- On a field robot's steering shaft, this crank moves two tie rods, whose ball ends are stacked on one M6 screw. A second crank below them holds the screw's other end.
- Datum: the shaft's axis, and the top face of the upper ball end.
- Shaft: 12 mm, upright, with a shoulder to 15 mm that lies 9.5 mm above the ball end, and a 3 mm spring pin 24 long available.
- Screw: M6, comes from below, 36 mm from the axis. Its tip ends 11.5 mm above the ball end.
- Ceiling: a fixed plate 12.5 mm above the ball end.
- Wall: a fixed upright plate 46.5 mm from the axis, on the screw's side.
- Stops: two fixed 6 mm pins, 26.8 to either side of the axis and 14.0 from it on the screw's side. They hang from the ceiling to 2 mm above the ball end, and must catch the crank at 37 degrees each way.
- Torque: 16 N m peak, also against a stop.
- Two a year, in dust and damp.

The 12.5 mm under the ceiling leave room for a flat crank of 9.5 mm plate with 3 mm to spare. Its top meets the shaft's shoulder. The screw's tip stands 1.9 mm out of the plate, and passes the ceiling by 1 mm. The crank's own tip passes the wall by 2.4 mm. Flat 6061 is laser-cut, then drilled, reamed and tapped.

The screw comes from below and there is no room for a nut above, so the crank itself is tapped. The plate gives the M6 thread 9.5 mm, over one and a half diameters.

The hub is 24 mm wide, which suits the spring pin: it crosses shaft and hub from side to side. If this crank alone carried 16 N m, the pin would press on each 6 mm wall with 16/0.018 = 890 N, or 49 MPa.

The straight flanks taper toward the tip, and do a second job: at 37 degrees one of them meets a stop pin about 27 mm out. At peak torque that contact takes about 625 N, along the upper 7 mm of the plate's edge. No separate stop lug is needed.

CAD program (build123d, mm):

```python
"""Upper crank."""

from build123d import *

X = Vector(1, 0, 0)
Z = Vector(0, 0, 1)
T10 = 9.53
PITCH = {2.5: 0.45, 3: 0.5, 4: 0.7, 5: 0.8, 6: 1, 8: 1.25, 12: 1.5}
CORE = {2.5: 2.05, 3: 2.5, 4: 3.3, 5: 4.2, 6: 5, 8: 6.8, 12: 10.5}
CLEAR = {2.5: 2.9, 3: 3.4, 4: 4.5, 5: 5.5, 6: 6.6}
HOLE_LEAD_IN = 0.4
PIN = 3  # an ISO 8752 spring pin carries the torque
SHAFT_D = 12
CRANK_R = 36
CRANK_HUB = (12, 10)
CRANK_NOSE = (8, CRANK_R + 8)


def keep_blank(p):
    """Notes the body as it is before the holes go in."""
    if not hasattr(p, "holes"):
        p.holes, p.blank = [], p.part


def hole_size(kind, d):
    return CLEAR[d] if kind in ("clear", "sunk") else d


def holes(p, kind, d, points, along, depth, tag=None, blind=False):
    """Holes that start at the points. kind: drill, ream or bore (d across); clear, sunk or tap (for a screw of size d; a "strike" is countersunk too)."""
    keep_blank(p)
    r = hole_size(kind, d) / 2
    mouth = 1.12 * d - r if kind == "sunk" or tag == "strike" else HOLE_LEAD_IN * (kind in ("ream", "bore"))
    outline = [(r + mouth, 0)] + [(r, mouth)] * bool(mouth) + [(r, depth)]
    if blind and kind == "tap":
        outline += [(CORE[d] / 2, depth), (CORE[d] / 2, depth + 2 * PITCH[d])]
    if blind and kind == "ream":
        outline[-1:] = [(r, depth + 0.5), (r - 0.1, depth + 0.5), (r - 0.1, depth + 1)]
    outline.append((0, outline[-1][1] + 0.6 * outline[-1][0] * blind))
    cutter = Solid.revolve(Face(Wire.make_polygon([(0, 0, 0), *[(x, 0, z) for x, z in outline]])), 360, Axis.Z)
    p.holes += [dict(kind=kind, d=d, at=Vector(at), along=along, depth=depth, tag=tag, blind=blind) for at in points]
    add([Plane(at, z_dir=along) * cutter for at in points], mode=Mode.SUBTRACT)


def cross_pin(p, z, d):
    """The hole for a spring pin, along x through a hub or shaft of diameter d."""
    holes(p, "drill", PIN, [(d / 2, 0, z)], -X, d, "pin")


def finished(p):
    """The piece, with its blank, its turned profile and its list of holes."""
    keep_blank(p)
    part = p.part
    part.blank, part.holes, part.profile = p.blank, p.holes, getattr(p, "profile", None)
    return part


def outline(points, radius=0):
    """A polygon with round corners; a third number is that corner's own radius."""
    with BuildSketch() as s:
        Polygon(*[p[:2] for p in points], align=None)
        for p in points:
            if r := p[2] if len(p) > 2 else radius:
                fillet(s.vertices().sort_by_distance((p[0], p[1], 0))[0], r)
    return s.sketch


def both_sides(half):
    """Completes an outline that is symmetric about its second axis."""
    return [*half, *[(-p[0], *p[1:]) for p in half[::-1] if p[0]]]


def across_z(sketch, z0, z1, mode=Mode.ADD):
    extrude(Plane.XY.offset(z0) * sketch, z1 - z0, Z, mode=mode)


thickness = T10
kind = "tap"

with BuildPart() as p:
    across_z(outline(both_sides([(12, -12, 11), (*CRANK_HUB, 20), (*CRANK_NOSE, 7)])), 0, thickness)
    holes(p, "ream", SHAFT_D, [(0, 0, thickness)], -Z, thickness)
    holes(p, kind, 6, [(0, CRANK_R, 0)], Z, thickness, "rods")
    cross_pin(p, thickness / 2, 24)

result = finished(p)
```
